- Job: ends the swing of a robot joint by striking a rubber buffer, from either side. At one of the two joints that use it, it also carries the mark for zeroing.
- Seat: a flat milled face on a cast aluminium link, square to the joint's axis. The block's middle is 138 mm from that axis at one joint, 135 mm at the other.
- Striking faces: flat, 22 mm to each side of the radius through the block's middle.
- Buffers: up to 40 mm across, centred on the block's middle, 23 mm above the seat.
- Zeroing: a pointed 3 mm pin presses down 52 mm above the seat, 13 mm farther out than the middle. It must drop into a mark as the joint swings.
- Load: 410 J taken over 34 mm, a mean of 12 kN. Design for a 36 kN peak.
- Splashes; 600 a year.

The block has to pass 36 kN into soft cast aluminium without shifting, so I separate shear from clamping. A 16 mm dowel hole in the underside takes the shear: 36 kN / 201 mm² = 180 MPa in the pin. Four M8 screws hold the block down. At about 17 kN each they resist tipping with 68 kN × 22 mm = 1,500 N m, against 36 kN × 23 mm = 830 N m.

C45 bar, milled, suits the blows and needs no tooling. The block is 44 mm thick between its striking faces and 52 mm long. Between its rounded corners that leaves 44 mm of flat face for the 40 mm buffer. Its height of 52 mm meets the zeroing pin. The screw heads are sunk below the top.

A V 1.5 mm deep runs along the top in the radial direction, so the pin falls in as the joint swings past. But the pin's path also crosses the recesses of the two outer screws. They begin 7 mm to each side of the V and are 3 mm deep over the heads, so a pressed pin would drop in there, catch on the wall and bend. The joint is therefore brought by eye to within 5 mm of the mark, 2° of swing, before the pin is pressed down. The block is tumbled and painted.

The part in FreeCAD (millimetres):

```python
"""Stop block."""

import FreeCAD as App
import Part
from FreeCAD import Vector

CLEARANCE = {3: 3.4, 4: 4.5, 5: 5.5, 6: 6.6, 8: 9, 10: 11, 12: 13.5, 20: 22}  # ISO 273
HEAD = {3: 5.5, 4: 7, 5: 8.5, 6: 10, 8: 13, 10: 16, 12: 18, 20: 30}  # ISO 4762


def corners(width, height):
    return [(i * width / 2, j * height / 2) for i, j in ((1, 1), (-1, 1), (-1, -1), (1, -1))]


NOTCH = 1.5
STOP_BLOCK, BLOCK_CORNER, STOP_DOWEL = (52, 44, 52), 4, (16, 32)
STOP_BOLTS = (corners(34, 26), 8, 41)  # points, m, grip


def slab(width, height, thickness, radius):
    box = Part.makeBox(width, height, thickness, Vector(-width / 2, -height / 2, 0))
    upright = [e for e in box.Edges if e.BoundBox.ZLength > thickness / 2]
    return box.makeFillet(radius, upright)


def counterbore(m):
    return HEAD[m] + (0.5 if m < 5 else 1)


def cleared(bolts, sink):
    """Clearance holes over the joint face, counterbored by sink."""
    points, m, grip = bolts
    holes = []
    for x, y in points:
        holes.append(Part.makeCylinder(CLEARANCE[m] / 2, grip, Vector(x, y, 0)))
        holes.append(Part.makeCylinder(counterbore(m) / 2, sink, Vector(x, y, grip)))
    return holes


def notch(z, length, depth=NOTCH):
    """A right-angled V along x."""
    x = -length / 2
    profile = Part.makePolygon([
        Vector(x, -2 * depth, z + depth),
        Vector(x, 0, z - depth),
        Vector(x, 2 * depth, z + depth),
        Vector(x, -2 * depth, z + depth),
    ])
    return Part.Face(profile).extrude(Vector(length, 0, 0))


def dowel_hole(dowel):
    return Part.makeCylinder(dowel[0] / 2, dowel[1] / 2 + 1)


block = slab(*STOP_BLOCK, BLOCK_CORNER)
for hole in cleared(STOP_BOLTS, sink=15):
    block = block.cut(hole)
block = block.cut(dowel_hole(STOP_DOWEL))
block = block.cut(notch(STOP_BLOCK[2], STOP_BLOCK[0]))

result = block.removeSplitter()
Part.show(result)
```
